This housing joins a robot's elbow joint to its rolling forearm. Origin on the elbow axis (y); x runs along the forearm, z up.

- Elbow reducer: seat at y = −38, pilot 130, sixteen M6 on a 147 circle.
- Elbow motor: face at y = 12, pilot 95, four M8 on a 115 circle.
- Forearm axis: z = 145. The roll reducer's housing seats at x = 105, pilot 112, twelve M6 on a 128 circle.
- Rear face at x = −27: a 47 × 7 bearing on the forearm axis, a belt motor of 60 mm frame 74.6 to its +y side, a cover, and two 28 mm cable ways.
- Also: a 44.45 mm guard tube round the drive shaft, glued into the rear wall ahead of the bearing; four M6 in two pads on top, at z = 222; four M5 in the barrel for a user's brackets; two M8 grease plugs beside the elbow motor; an M4 earth screw on the rear face; a 5 mm gauge hole in the ring's front.
- Two crash buffers, 28 in diameter, with M8 studs, face down from seats at y = −59: one at x = 91, z = 48, tilted 7° outward, the other at x = −92, z = 45, tilted 5° outward. Each passes on 17 kN once.
- Elbow torque 1,029 N m peak. The housing is carried by the shoulder drive, so weight counts.
- Grease on the elbow side, dust outside. 300 a year.

Two drives cross here at 145 mm, so the shape is a ring for the elbow reducer under a barrel for the roll drive, joined by a neck. Cast in one piece, it needs no joint between them. I choose A356, heat-treated to T6, for weight and sand casting because 300 a year pays for a pattern but not for a die. It is then milled from five sides. The sixth must stay open too: the buffers' threads are drilled from below, 7° and 5° off the vertical. Two of the barrel's M5 threads slant 35° and 15° from −y.

The barrel is 144 mm across with 8 mm walls. Its front flange is 16 mm thick and its rear bulkhead 14 mm, for threads and the bearing. A case on the +y side encloses the belt motor, which enters through a window in the bulkhead. The bearing's bore is 46.99 mm, a tight fit, because this bearing alone places the drive shaft's rear end; a short pilot in the roll reducer centres the front end.

The buffer lugs are 32 and 30 mm thick, with buttresses reaching almost to the seat's face. On the thinner one, 17 kN at 17 mm above the milled seat's floor gives 289,000/4,100 = 70 MPa, against a yield of about 165 MPa in T6; untreated, the alloy yields at about 85 MPa, too near for a notched root. A 3 mm round at the root eases the corner.

The part in build123d (millimetres):

```python
"""Elbow housing."""

import functools
import math
from typing import NamedTuple
from build123d import *

ELBOW_RISE = 145  # from the elbow axis (J3) up to the forearm's roll axis (J4)
J3_DOWN, J3_UP = 70, 120  # from a forearm square to the lower arm
OVERRUN = 1  # degrees from the controller's limit to the buffer
DRAFT, STOCK = 1.5, 3  # castings: degrees, and machining stock
LEAD = 0.5  # lead-in chamfer
SHEET = 3.04
PLATE = 4.76
PITCH = {3: 0.5, 4: 0.7, 5: 0.8, 6: 1, 8: 1.25, 10: 1.5, 20: 1.5, 32: 1.5}  # from M20 on: cable gland threads


class Bolts(NamedTuple):
    """A set of screws: thread, length, the thickness that they clamp, and their places on a face."""

    size: int
    length: float
    grip: float
    points: list

    def __hash__(self):
        return hash((self.size, self.length, self.grip, *self.points))

    @property
    def depth(self):
        return math.ceil(self.length - self.grip + 1.5 * PITCH[self.size])


class Bearing(NamedTuple):
    bore: float
    outside: float
    width: float

    @property
    def housing(self):
        """The bore in which the outer ring slides, H7."""
        return self.outside + 0.02


class Buffer(NamedTuple):
    """A round crash buffer on its stud, the radius at which it stands, and the width of the dog that meets it."""

    diameter: float
    high: float
    stroke: float
    kilonewtons: float
    stud: Bolts
    radius: float
    dog: float

    @property
    def offset(self):
        """From the dog's middle to the buffer's seat."""
        return self.dog / 2 + self.high


class Motor(NamedTuple):
    """A flanged servo motor: square frame, pilot, keyed shaft (DIN 6885), and its length in three sections."""

    frame: float
    flange: float
    pilot: float
    pilot_high: float
    shaft: float
    shoulder: float
    tip: float
    key: float
    winding: float
    brake: float
    encoder: float
    cap: float
    bolts: Bolts


class Reducer(NamedTuple):
    """A reducer unit. Heights count from the seat of the case's flange toward the output."""

    flange: float
    thick: float
    nose: float
    nose_high: float
    pilot: float
    pilot_deep: float
    output: float
    output_high: float
    bore: float
    case_bolts: Bolts
    output_bolts: Bolts


def facing(way, x=0, y=0, z=0):
    """A face through x, y, z that looks that way."""
    normal = [int(way[0] + "1") * (way[1] == axis) for axis in "XYZ"]
    return Plane((x, y, z), x_dir=(0, 1, 0) if way[1] == "X" else (1, 0, 0), z_dir=normal)


def shifted(face, u, v, out=0):
    """The same face with its origin at a place on it, moved out along its normal."""
    return Plane(face.from_local_coords((u, v, out)), face.x_dir, face.z_dir)


def radial(face, angle, radius):
    """A face that looks away from another's axis, at that angle and radius."""
    out = face.x_dir * polar(1, angle)[0] + face.y_dir * polar(1, angle)[1]
    return Plane(face.origin + out * radius, face.z_dir, out)


def polar(radius, angle):
    return radius * math.cos(math.radians(angle)), radius * math.sin(math.radians(angle))


def ring(circle, count, start=0):
    return [polar(circle / 2, start + 360 * k / count) for k in range(count)]


def grid(across, high, u=0, v=0):
    return [(u + a * across / 2, v + b * high / 2) for a, b in ((1, 1), (-1, 1), (-1, -1), (1, -1))]


MOTOR_100 = Motor(100, 10, 95, 5, 19, 10, 55, 6, 122, 24, 28, 84, Bolts(8, 22, 10, ring(115, 4, 45)))
J3_UNIT = Reducer(159, 14, 118, 50, 130, 20, 104, 56, 32, Bolts(6, 30, 14, ring(147, 16, 11.25)), Bolts(10, 30, 16, ring(74, 9)))
J4_DOWEL = polar(46, 90)  # in place of the top screw, which the pads on the forearm hide from a driver
J4_UNIT = Reducer(142, 8, 142, 8, 112, 50, 104, 13, 32, Bolts(6, 80, 70, ring(128, 12, 15)), Bolts(5, 22, 12, [p for p in ring(92, 12) if math.dist(p, J4_DOWEL) > 1]))
B6807 = Bearing(35, 47, 7)
J3_BUFFER = Buffer(28, 25, 16, 17, Bolts(8, 10, 0, [(0, 0)]), 96, 24)
SEAT_CUT, SEAT_ROOT = 15.9, 3  # a buffer's seat on its lug: the cutter, and the round that it leaves at the root
PLUG = Bolts(8, 8, 0, [(0, 0)])
ZERO_PIN, ZERO_DEEP = 5, 7
EARTH_BOLT = Bolts(4, 6, 1.5, [(0, 0)])
LUG_STOCK = 5
J3_SEAT = facing("-Y", y=-38)
J3_DOG_TURN = 26
ELBOW_RING_D, ELBOW_RING_BACK = 164, 8
J3_MOTOR_FACE, J3_MOTOR_WALL = facing("+Y", y=12), 22
J3_PAD_D, J3_PORTS = 138, ring(116, 2, 90)
ELBOW_ZERO = radial(facing("-Y", y=-20), 0, ELBOW_RING_D / 2)
J3_LUGS, J3_BUTTRESS = (32, 30), 60  # thickness of the front and of the rear one, and how far their buttresses reach in; both stand proud of the ring
BARREL_D, BARREL_WALL = 144, 8
BELT_CASE_HALF, BELT_CASE_OUT, BELT_CASE_R = 59, 122, 30
BULKHEAD, BULKHEAD_THICK = facing("-X", x=-27, z=ELBOW_RISE), 14
BARREL_FRONT, BARREL_FLANGE = facing("+X", x=105, z=ELBOW_RISE), 16
NECK = [(-22, 40), (56, 40), (64, 72, 30), (84, 100), (-22, 100)]
TOP_PAD, TOP_PAD_FACE, TOP_PAD_SPAN = (22, 52, 4), facing("+Z", 22, 12, ELBOW_RISE + 77), 70
TOP_PAD_HOLES = Bolts(6, 5, 0, grid(TOP_PAD_SPAN, 30))
BARREL_HOLES = [(0, 215), (-8, 180), (48, 180), (78, 165)]  # for a user's brackets: place along the barrel, angle on the bulkhead's face
BARREL_THREAD, BARREL_BOSS = Bolts(5, 6, 0, [(0, 0)]), 14  # blind, in a boss inside the wall
COVER_WAY = 82
ELBOW_NOTCHES = (105, 180, 255, 90, -90, 0)  # the way that each screw's notch opens
ELBOW_COVER_BOLTS = Bolts(4, 20, 12, [polar(66.5, a) for a in ELBOW_NOTCHES[:3]] + [(76, 53.5), (76, -53.5), (116.5, 0)])
ELBOW_INLET, J3_OUTLET, CABLE_WAY = (16, -41), (16, 41), 28  # the elbow trunk comes in and J3's leads go out, through cover and bulkhead
ELBOW_EARTH = shifted(BULKHEAD, -48, 0)
RETAINER_BOLTS = Bolts(4, 10, SHEET, ring(61, 3))
J4_BEARING_BORE = B6807.outside - 0.01  # M7: this bearing alone places the drive shaft's rear end
GUARD_HOLE = 44.55
J4_CENTRES = 74.6
PLATE_BOLTS = Bolts(4, 12, PLATE, grid(18, 78))
MOTOR_WINDOW = (70, 66, 6)


def edges_round(points):
    """The closed outline through (u, v) corners; a third number rounds that corner."""
    turns = []
    for before, corner, after in zip(points[-1:] + points[:-1], points, points[1:] + points[:1]):
        at = Vector(*corner[:2])
        if len(corner) == 2:
            turns.append((at, None, at))
            continue
        a, b = (Vector(*before[:2]) - at).normalized(), (Vector(*after[:2]) - at).normalized()
        half = math.radians(a.get_angle(b)) / 2
        leg = corner[2] / math.tan(half)
        turns.append((at + a * leg, at + (a + b).normalized() * corner[2] * (1 / math.sin(half) - 1), at + b * leg))
    edges = []
    for (start, middle, end), (following, _, _) in zip(turns, turns[1:] + turns[:1]):
        if middle is not None:
            edges.append(Edge.make_three_point_arc(start, middle, end))
        if (following - end).length > 1e-6:
            edges.append(Edge.make_line(end, following))
    return edges


def sketch(edges):
    face = Face(Wire(edges))
    return face if face.normal_at().Z > 0 else -face


def outline(points):
    return sketch(edges_round(list(points)))


def oblong(across, high, radius, u=0, v=0):
    return outline([(*p, radius) for p in grid(across, high, u, v)])


def disc(diameter, u=0, v=0):
    return Pos(u, v) * Face(Wire.make_circle(diameter / 2))


CUT = Mode.SUBTRACT


def spin(profile, on=Plane.XY, mode=Mode.ADD):
    """Revolves a profile of (radius, height) about the normal of a face."""
    revolve(Plane(on.origin, on.x_dir, -on.y_dir) * outline(profile), Axis(on.origin, on.z_dir), mode=mode)


def pad(shape, on, high, mode=Mode.ADD, taper=0):
    extrude(on * shape, abs(high), dir=on.z_dir * math.copysign(1, high), taper=taper, mode=mode)


def drawn(shape, parting, above, below, mode=Mode.ADD):
    """A pad that has its draft both ways from the parting."""
    with BuildPart() as block:
        pad(shape, parting, above, taper=DRAFT)
        pad(-shape, parting, -below, taper=DRAFT)
    add(block.part, mode=mode)


def pocket(shape, on, deep, above=0):
    pad(shape, on.offset(above), -deep - above, CUT)


def seat(on, diameter, deep):
    """A bore for a pilot or bearing, with its lead-in."""
    r = diameter / 2
    spin([(0, 0), (r + LEAD, 0), (r, -LEAD), (r, -deep), (0, -deep)], on, CUT)


def holes(on, points, diameter, deep, above=0):
    extrude([on.offset(above) * disc(diameter, *p) for p in points], deep + above, dir=-on.z_dir, mode=CUT)


def tap_drill(bolts):
    """Diameter and full depth of the drill for a blind thread."""
    pitch = PITCH[bolts.size]
    return {8: 6.8}.get(bolts.size, bolts.size - pitch), bolts.depth + math.ceil(2 * pitch)


def tapped(on, bolts, above=0):
    """Blind threads, with the drill's run-out and point."""
    r, (core, deep) = bolts.size / 2, tap_drill(bolts)
    with BuildPart() as hole:
        spin([(0, above), (r, above), (r, -bolts.depth), (core / 2, -bolts.depth), (core / 2, -deep), (0, -deep - 0.18 * core)])
    add([on.location * Pos(*p) * hole.part for p in bolts.points], mode=CUT)


def zero_hole(on):
    holes(on, [(0, 0)], ZERO_PIN, ZERO_DEEP, 2)


MIDDLE = facing("-Y")


def stop_face(on, angle, size, way):
    """Where a buffer sits, just above a face: the link's dog comes up to it at this angle about the face's normal, turning that way."""
    out = radial(on, angle, 0).z_dir
    ahead = on.z_dir.cross(out) * way
    return Plane(on.origin + out * size.radius + on.z_dir * (size.diameter / 2 + STOCK + 1 + SEAT_ROOT) + ahead * size.offset, out, -ahead)


def stop_lug(angle, size, way, thick, inward=0):
    return Rot(0, 0, angle) * oblong(size.diameter + 2 + inward, thick + LUG_STOCK, 3, size.radius - inward / 2, way * (size.offset + (thick - LUG_STOCK) / 2))


def stop_seat(face, on, size):
    """A buffer's seat, milled from the side that the joint's face looks to, and its thread."""
    floor = Plane(face.origin + face.z_dir * SEAT_CUT / 2 - on.z_dir * (size.diameter / 2 + SEAT_ROOT), face.x_dir, on.z_dir)
    with BuildPart() as cut:
        pad(oblong(size.diameter + 2 + SEAT_CUT, SEAT_CUT, SEAT_CUT / 2), Plane.XY, size.diameter + 8)
        fillet(cut.edges().group_by(Axis.Z)[0], SEAT_ROOT)
    add(floor.location * cut.part, mode=CUT)
    tapped(face, size.stud)


J3_STOPS = [(J3_DOWN + OVERRUN - 90 + J3_DOG_TURN, 1, J3_LUGS[0]), (270 - J3_UP - OVERRUN + J3_DOG_TURN, -1, J3_LUGS[1])]
J3_BUFFERS = [stop_face(J3_SEAT, angle, J3_BUFFER, way) for angle, way, _ in J3_STOPS]
J4_MOTOR_FACE = BULKHEAD.shift_origin(BULKHEAD.origin + (0, J4_CENTRES, 0))


def barrel_outline(inset=0):
    """The J4 barrel with the belt case on its far side."""
    r, half, out, corner = BARREL_D / 2 - inset, BELT_CASE_HALF - inset, BELT_CASE_OUT - inset, BELT_CASE_R - inset
    waist = math.sqrt(r * r - (half + 1) ** 2)
    case = edges_round([(waist, -half - 1), (out, 1 - half, corner), (out, half - 1, corner), (waist, half + 1)])[:-1]
    return sketch([*case, Edge.make_three_point_arc((waist, half + 1), (-r, 0), (waist, -half - 1))])


def barrel_hole(x, angle):
    y, z = polar(1, angle)
    return Plane((x, y * BARREL_D / 2, ELBOW_RISE - z * BARREL_D / 2), (1, 0, 0), (0, y, -z))


@functools.cache
def elbow_skin():
    front, pad_back, r = -J3_SEAT.origin.Y + STOCK, J3_MOTOR_FACE.origin.Y + STOCK, ELBOW_RING_D / 2
    with BuildPart() as skin:
        pad(barrel_outline(), BARREL_FRONT.offset(STOCK), BULKHEAD.origin.X - BARREL_FRONT.origin.X - 2 * STOCK)
        spin([(0, front), (r - 1, front), (r, 0), (r - 0.3, -ELBOW_RING_BACK, 3), (J3_PAD_D / 2 + 1, -ELBOW_RING_BACK), (J3_PAD_D / 2, -pad_back), (0, -pad_back)], MIDDLE)
        drawn(outline(NECK), MIDDLE, front - 6, ELBOW_RING_BACK - 2)
        for x in (-TOP_PAD_SPAN / 2, TOP_PAD_SPAN / 2):
            top, near, far = TOP_PAD_FACE.origin, TOP_PAD[1] / 2 - TOP_PAD_FACE.origin.Y, TOP_PAD[1] / 2 + TOP_PAD_FACE.origin.Y
            drawn(oblong(TOP_PAD[0], 26, 2, top.X + x, top.Z + 2 - 13), MIDDLE, near, far)
        for angle, way, thick in J3_STOPS:
            pad(stop_lug(angle, J3_BUFFER, way, thick), MIDDLE, front + J3_BUFFER.diameter + 2 + SEAT_ROOT, taper=1)
            drawn(stop_lug(angle, J3_BUFFER, way, thick + 1, J3_BUTTRESS), MIDDLE, front - 5, ELBOW_RING_BACK - 1)  # its buttress
    return skin.part


@functools.cache
def elbow_room():
    """The core of the barrel."""
    with BuildPart() as room:
        pad(barrel_outline(BARREL_WALL), BARREL_FRONT.offset(-BARREL_FLANGE), BULKHEAD.origin.X + BULKHEAD_THICK + BARREL_FLANGE - BARREL_FRONT.origin.X)
        pad(disc(J4_UNIT.pilot - 2 * STOCK), BARREL_FRONT.offset(STOCK), -30)
        pad(oblong(*MOTOR_WINDOW), J4_MOTOR_FACE.offset(STOCK), -30)
        pad(disc(B6807.outside - 10), BULKHEAD.offset(STOCK), -30)
        for place in BARREL_HOLES:
            pocket(disc(BARREL_BOSS), barrel_hole(*place), BARREL_BOSS)
    return room.part


def elbow_recess():
    r, deep = J3_UNIT.pilot / 2 - STOCK, J3_MOTOR_FACE.origin.Y - J3_MOTOR_WALL - J3_SEAT.origin.Y
    with BuildPart() as recess:
        spin([(0, STOCK), (r, STOCK), (r - 1, -deep, 4), (0, -deep)], J3_SEAT)
    return recess.part


@functools.cache
def make_elbow_housing():
    with BuildPart() as elbow:
        add(elbow_skin())
        add([elbow_room(), elbow_recess()], mode=CUT)
        pocket(disc(ELBOW_RING_D), J3_SEAT, 0, 50)
        seat(J3_SEAT, J3_UNIT.pilot, J3_UNIT.pilot_deep + 2)
        tapped(J3_SEAT, J3_UNIT.case_bolts)
        pocket(disc(J3_PAD_D + 6), J3_MOTOR_FACE, 0, STOCK)
        seat(J3_MOTOR_FACE, MOTOR_100.pilot, J3_MOTOR_WALL + 1)
        tapped(J3_MOTOR_FACE, MOTOR_100.bolts)
        holes(J3_MOTOR_FACE, J3_PORTS, PLUG.size, J3_MOTOR_WALL + 4)
        pocket(barrel_outline(-2), BARREL_FRONT, 0, STOCK)
        seat(BARREL_FRONT, J4_UNIT.pilot, BARREL_FLANGE)
        tapped(BARREL_FRONT, J4_UNIT.case_bolts)
        pocket(barrel_outline(-2), BULKHEAD, 0, COVER_WAY)
        seat(BULKHEAD, J4_BEARING_BORE, B6807.width)
        pocket(disc(GUARD_HOLE), BULKHEAD, BULKHEAD_THICK)
        holes(J4_MOTOR_FACE, PLATE_BOLTS.points, PLATE_BOLTS.size, BULKHEAD_THICK)
        tapped(BULKHEAD, ELBOW_COVER_BOLTS)
        tapped(ELBOW_EARTH, EARTH_BOLT)
        tapped(BULKHEAD, RETAINER_BOLTS)
        holes(BULKHEAD, [ELBOW_INLET, J3_OUTLET], CABLE_WAY, BULKHEAD_THICK)
        pocket(oblong(TOP_PAD_SPAN + TOP_PAD[0] + 4, TOP_PAD[1] + 4, 1), TOP_PAD_FACE, 0, STOCK)
        tapped(TOP_PAD_FACE, TOP_PAD_HOLES)
        for place in BARREL_HOLES:
            tapped(barrel_hole(*place), BARREL_THREAD)
        for face in J3_BUFFERS:
            stop_seat(face, J3_SEAT, J3_BUFFER)
        zero_hole(ELBOW_ZERO)
    return elbow.part


result = make_elbow_housing()
```
